A clear pane closes the display opening of a terminal's front, 99 × 13 mm, so that damp cloths and dust stay out. The front wall there can be up to 2.5 mm thick; a recess may be sunk in its outer side if at least 1 mm of wall stays behind the pane, and nothing may stand proud. Flat wall is free for 8 mm past each end of the opening and 3 mm above and below it. Thumbs press on the pane with up to 30 N, at 0 to 50 °C. Plan for 5,000 a year.

A flat pane needs no mould of its own: a steel-rule die cuts it from clear polycarbonate sheet, which takes a thumb's push without shattering as glass or acrylic might.

The wall allows a recess 1.5 mm deep with 1 mm left behind. A pane that fills it leaves the adhesive no room: on tape 0.1 mm thick it stands 0.1 mm proud. So the recess takes the full 1.5 mm and the pane is 1.2 mm thick, which puts its face 0.2 mm below the wall's on the same tape. Taking a strip as wide as the 13 mm span, 30 N gives (30 × 13 / 4) / (13 × 1.2² / 6) = 31 MPa, about half the sheet's strength.

At 103 × 17 mm the pane overlaps the opening by 2 mm all round. That lip takes the adhesive, and a push from the front presses the joint together. Corners are rounded to 1 mm, which a bent steel rule can follow and a recess can match.

The model, in CadQuery:

```python
"""Window."""

import cadquery as cq

VIEW_L = 99
VIEW_W = 13
WINDOW_L = VIEW_L + 4
WINDOW_W = VIEW_W + 4
WINDOW_R = 1
WINDOW_T = 1.2  # the recess is 1.5 deep, with room for the adhesive

window = (
    cq.Workplane("XY")
    .rect(WINDOW_L, WINDOW_W)
    .extrude(WINDOW_T)
    .edges("|Z")
    .fillet(WINDOW_R)
)

result = window
```
